- Closes the base of an indoor serving robot all round. Datum: the floor under the drive axle's middle; x left, y rearward, z up, in mm.
- Covers above meet it on a 506 × 473 outline with bowed ends. The seam runs at z = 134, rising on each side to 209 between y = −149 and −52, and is down again at y = 3.
- Four M4 pillars end at z = 130: (±188, −206) and (±160, 219).
- A rear light rests at z = 134, with screws at (±80, 232).
- Rear openings: 94 × 42 for a control tub at x = 0, z = 82; 34 × 25 for charging at x = −98, z = 84.5, under a flap with a 38 × 34 × 1.2 flange at z = 82 and a 3 mm tether at z = 68.3.
- It lifts off upward past a 489 × 456 frame plate, notched 24 wide at the fixings. Three things block it and must come off: the light and the 2 mm floor of a lidar slot (open in front from z = 134 to 153), which lie on the skirt and reach under that plate, and a stop button, which stands 6 mm out of the skirt through the tub's opening. The slot's floor slides out forward, but only after the lidar, which stands up through it, and two range finders, which hang from the plate into the slot.
- Front castors touch the floor at y = −162, rear ones at y = 202. Each front castor shares a rocker with a drive wheel; the frame rests on the rockers' pivots at y = −72 and on the rear castors. Ramps of 5 degrees, sills of 10.
- Kicks and wet mopping.
- Within 600 × 550. 2,000 a year.

Kicks and mopping call for a tough skin that does not rust, and 2,000 a year pays for a mould: PC-ABS, 3 mm thick.

The walls lean 2 degrees below a chamfer band and 1.5 degrees above it. That frees the piece from the mould, and makes it widest at the bottom, so it also lifts off over the frame, once the light, the lidar slot's floor and the stop button are out of the way. The rear openings lie across that direction and need a slide.

The lower edge is 21 mm up. It overhangs the front castors by 101 mm, so a 5 degree ramp takes 9 mm of that when they reach its foot. It takes most when the drive wheels get there: the ramp under the edge is then 23 mm high, and the rockers have lifted the edge by only 11 mm. That takes 12 mm and leaves 9 mm. A 10 mm sill passes too.

Narrow ledges at front and rear stiffen the rim. They stay 1 mm outside the frame plate; only the 20 mm wide lugs reach further in, and these pass through its notches with 2 mm on each side. The lugs rest on the pillars through short bosses. The light's screws cut their own thread in two more bosses.

The model, in build123d:

```python
"""Skirt. With covers, trays, light, lidar floor and stop button off, it lifts away past the frame plate."""

import math
from bisect import bisect
from functools import cache
from itertools import accumulate
from build123d import *

def sin(degrees):
    return math.sin(math.radians(degrees))


def cos(degrees):
    return math.cos(math.radians(degrees))


def tan(degrees):
    return math.tan(math.radians(degrees))


LENGTH, WIDTH = 526, 493
SIDES = (1, -1)  # left, right
WALL = 3
CLEAR = {3: 3.4, 4: 4.5, 5: 5.5, 6: 6.6}  # clearance holes, ISO 273 medium
PILOT = 2.3  # for 2.9 mm thread-forming screws
SKIRT_Z = 21
SEAM_Z = 134
HUMP_Z = 209
DECK_Z = 230
FLARE = 12.5  # the skirt's edge stands so far outside the deck's
BASE_X, BASE_Y = WIDTH / 2 - FLARE, LENGTH / 2 - FLARE
BOW_R, CORNER_R = 600, 80
UPPER_LEAN, LOWER_LEAN = 1.5, 2
BAND_R = 22  # the chamfer band runs round the skirt and over a hump on each side: (y, z) of its two edges
BAND_TOP = [(-198, 104), (-148, HUMP_Z - 2), (-53, HUMP_Z - 2), (2, SEAM_Z - 2)]
BAND_FOOT = [(-190, 84), (-141, 185), (-68, 185), (-9, 111)]
SEAM = [(-186, SEAM_Z, 0), (-149, HUMP_Z, BAND_R), (-52, HUMP_Z, 0), (3, SEAM_Z, BAND_R)]
LEDGE_W, LEDGE_FROM, LUG_W, LUG_L = 5, 190, 20, 24  # the skirt's ledges, front and rear, and their lugs
PILLAR_H = 55
SKIRT_PILLARS = [(sx * x, y) for x, y in ((188, -206), (160, 219)) for sx in SIDES]  # beside the castors
STRIP_SCREWS = [(s * 80, 232) for s in SIDES]
RECESS_W = 94
RECESS_H = 42
RECESS_Z = 82
FLAP_W, FLAP_H, FLAP_X, FLAP_T = 38, 34, -98, 1.2
PORT_W = 34
PORT_H = 25
PORT_Z = 84.5
TETHER_D = 3
TETHER_Z = 68.3
PANEL_Y = 226
CHASSIS_Z, CHASSIS_T = 70, 5  # thickness
FLOOR_Z = CHASSIS_Z + CHASSIS_T
DOWN = (Align.CENTER, Align.CENTER, Align.MAX)


def outline(corners, plane=Plane.XY, inset=0):
    """A sketch from anticlockwise corners (u, v, radius), its edges moved in by inset."""
    points, edges, ends = [Vector(c[0], c[1]) for c in corners], [], []
    for k, corner in enumerate(corners):
        come, go = (points[k] - points[k - 1]).normalized(), (points[(k + 1) % len(points)] - points[k]).normalized()
        turn = math.atan2(come.cross(go).Z, come.dot(go))
        tip = points[k] + Vector(0, 0, 1).cross(come + go) * (inset / (1 + come.dot(go)))
        radius = max(corner[2] - math.copysign(1, turn) * inset, 0.5) if corner[2:] and corner[2] else 0
        leg = radius * math.tan(abs(turn) / 2)
        ends.append((tip - come * leg, tip + go * leg, come))
    for (start, end, way), (following, _, _) in zip(ends, ends[1:] + ends[:1]):
        edges += [Edge.make_tangent_arc(start, way, end)] if (end - start).length > 1e-6 else []
        edges += [Edge.make_line(end, following)] if (following - end).length > 1e-6 else []
    face = Face(Wire(edges))
    return plane * (face if face.normal_at().Z > 0 else -face)


def rectangle(w, h, radius=0, u=0, v=0):
    return [(u + i * w / 2, v + j * h / 2, radius) for i, j in ((1, -1), (1, 1), (-1, 1), (-1, -1))]


def facing(point, way, across=None):
    """A place whose z axis points along way."""
    return Location(Plane(point, x_dir=across, z_dir=way))


CORNER_X = BASE_X - CORNER_R
BOW_ANGLE = math.degrees(math.asin(CORNER_X / (BOW_R - CORNER_R)))
CORNER_Y = BASE_Y - BOW_R + (BOW_R - CORNER_R) * cos(BOW_ANGLE)
REAR = Plane((0, 0, 0), x_dir=(-1, 0, 0), z_dir=(0, 1, 0))  # as seen from behind


def upper_out(z):
    return (DECK_Z - z) * tan(UPPER_LEAN)


def lower_out(z):
    return FLARE - (z - SKIRT_Z) * tan(LOWER_LEAN)


def plan(out, z=0):
    """The base from above, grown by out: straight sides, bowed ends, round corners."""
    r = CORNER_R + out
    with BuildSketch(Plane.XY.offset(z)) as sketch:
        with BuildLine():
            for s in (1, -1):
                side, bow = (CORNER_X + r, CORNER_Y), (CORNER_X + r * sin(BOW_ANGLE), CORNER_Y + r * cos(BOW_ANGLE))
                Line((s * side[0], -s * side[1]), (s * side[0], s * side[1]))
                RadiusArc((s * side[0], s * side[1]), (s * bow[0], s * bow[1]), -r)
                RadiusArc((s * bow[0], s * bow[1]), (-s * bow[0], s * bow[1]), -(BOW_R + out))
                RadiusArc((-s * bow[0], s * bow[1]), (-s * side[0], s * side[1]), -r)
        make_face()
    return sketch.sketch.face()


@cache
def girth():
    """Points of the plan's left half from front to rear, each with its outward direction."""
    bow = [(Vector(BOW_R * sin(a), BOW_R - BASE_Y - BOW_R * cos(a)), Vector(sin(a), -cos(a))) for a in (BOW_ANGLE * k / 10 for k in range(10))]
    corner = [(Vector(CORNER_X + CORNER_R * sin(a), -CORNER_Y - CORNER_R * cos(a)), Vector(sin(a), -cos(a))) for a in (BOW_ANGLE + (90 - BOW_ANGLE) * k / 12 for k in range(12))]
    side = [(Vector(BASE_X, CORNER_Y * (k / 20 - 1)), Vector(1, 0)) for k in range(41)]
    return bow + corner + side + [(Vector(p.X, -p.Y), Vector(n.X, -n.Y)) for p, n in reversed(bow + corner)]


def band_height(path):
    """The height of an edge of the chamfer band, by y."""
    with BuildLine() as line:
        FilletPolyline((-BASE_Y - 1, path[0][1]), *path, (BASE_Y + 1, path[-1][1]), radius=BAND_R)
    spots = sorted((p.X, p.Y) for edge in line.edges() for p in edge.positions([k / 20 for k in range(21)]))

    def height(y):
        (y0, z0), (y1, z1) = spots[(k := bisect(spots, (y,))) - 1], spots[k]
        return z0 + (z1 - z0) * (y - y0) / (y1 - y0)
    return height


@cache
def skirt_body(wall):
    """The skirt's skin, lofted from its edge through both edges of the band; with a wall, the room inside it."""
    run = [0, *accumulate((b[0] - a[0]).length for a, b in zip(girth(), girth()[1:]))]
    rings = []
    for height, out in ((lambda y: SKIRT_Z - wall, lower_out), (band_height(BAND_FOOT), lower_out), (band_height(BAND_TOP), upper_out), (lambda y: DECK_Z + wall, upper_out)):
        left = [p + n * (out(height(p.Y)) - wall) + Vector(0, 0, height(p.Y)) for p, n in girth()]
        right = [Vector(-p.X, p.Y, p.Z) for p in reversed(left)]
        rings.append(Wire([Edge.make_spline(half, [Vector(s, 0, 0), Vector(-s, 0, 0)], parameters=run, scale=False) for half, s in ((left, 1), (right, -1))]))
    return Solid.make_loft(rings, ruled=True)


def below_seam(grown=0):
    """Side view of all that lies under the skirt's rim."""
    return outline([(-LENGTH, -WIDTH), (LENGTH, -WIDTH), (LENGTH, SEAM_Z), *reversed(SEAM), (-LENGTH, SEAM_Z)], Plane.YZ, -grown)


def recess_corners():
    return rectangle(RECESS_W, RECESS_H, 7, v=RECESS_Z)


def flap_corners():
    return rectangle(FLAP_W, FLAP_H, 4, -FLAP_X, RECESS_Z)


def port_corners():
    return rectangle(PORT_W, PORT_H, 3, -FLAP_X, PORT_Z)


def skirt_layer(near, far):
    """What lies between two depths under the skirt's lower face."""
    with BuildPart() as layer:
        loft([plan(lower_out(z) - near, z) for z in (SKIRT_Z, SEAM_Z)], ruled=True)
        loft([plan(lower_out(z) - far, z) for z in (SKIRT_Z - 1, SEAM_Z + 1)], ruled=True, mode=Mode.SUBTRACT)
    return layer.part


def in_skirt(corners, inset, near, far):
    """An outline, as seen from behind, between two depths under the skirt's face."""
    with BuildPart() as patch:
        extrude(outline(corners, REAR, inset), amount=LENGTH)
        add(skirt_layer(near, far), mode=Mode.INTERSECT)
    return patch.part


def on_skirt(z):
    """A place on the skirt's face, in the flap's middle line, that looks to the rear."""
    return facing((FLAP_X, BASE_Y - BOW_R + math.sqrt((BOW_R + lower_out(z)) ** 2 - FLAP_X ** 2), z), (0, 1, 0), (1, 0, 0))


def skirt_lugs(grown=0):
    """The lugs for the skirt's and the light's screws, from above."""
    with BuildSketch() as lugs:
        with Locations(*SKIRT_PILLARS, *STRIP_SCREWS):
            RectangleRounded(LUG_W + 2 * grown, LUG_L + 2 * grown, 4 + grown)
        with Locations(*[(x, y + math.copysign(LUG_L / 2, y)) for x, y in SKIRT_PILLARS + STRIP_SCREWS]):
            Rectangle(LUG_W + 2 * grown, LUG_L)
    return lugs.sketch


with BuildPart() as skirt:
    add(skirt_body(0))
    add(skirt_body(WALL), mode=Mode.SUBTRACT)
    extrude(below_seam(), amount=WIDTH, both=True, mode=Mode.INTERSECT)
    with BuildSketch(Plane.XY.offset(SEAM_Z)):  # ledges, whose lugs rest on the pillars
        Rectangle(WIDTH, LENGTH)
        add(plan(-LEDGE_W), mode=Mode.SUBTRACT)
        add(skirt_lugs())
        add(plan(upper_out(SEAM_Z) - WALL / 2), mode=Mode.INTERSECT)
        Rectangle(WIDTH, 2 * LEDGE_FROM, mode=Mode.SUBTRACT)
    extrude(amount=-WALL)
    with Locations(*[(x, y, SEAM_Z - 1) for x, y in STRIP_SCREWS]):
        Cone(3.1, 3.3, 10, align=DOWN)
        Hole(PILOT / 2, 12)
    with Locations(*[(x, y, SEAM_Z - 1) for x, y in SKIRT_PILLARS]):
        Cone(4.2, 4.4, SEAM_Z - 1 - FLOOR_Z - PILLAR_H, align=DOWN)
        Hole(CLEAR[4] / 2, 2 * WALL)
    for opening in (recess_corners(), port_corners()):
        extrude(outline(opening, REAR.offset(PANEL_Y)), amount=LENGTH / 4, mode=Mode.SUBTRACT)
    add(in_skirt(flap_corners(), 0, -1, FLAP_T), mode=Mode.SUBTRACT)
    with Locations(on_skirt(TETHER_Z)):
        Hole(TETHER_D / 2 + 0.1, 2 * WALL)

result = skirt.part
```
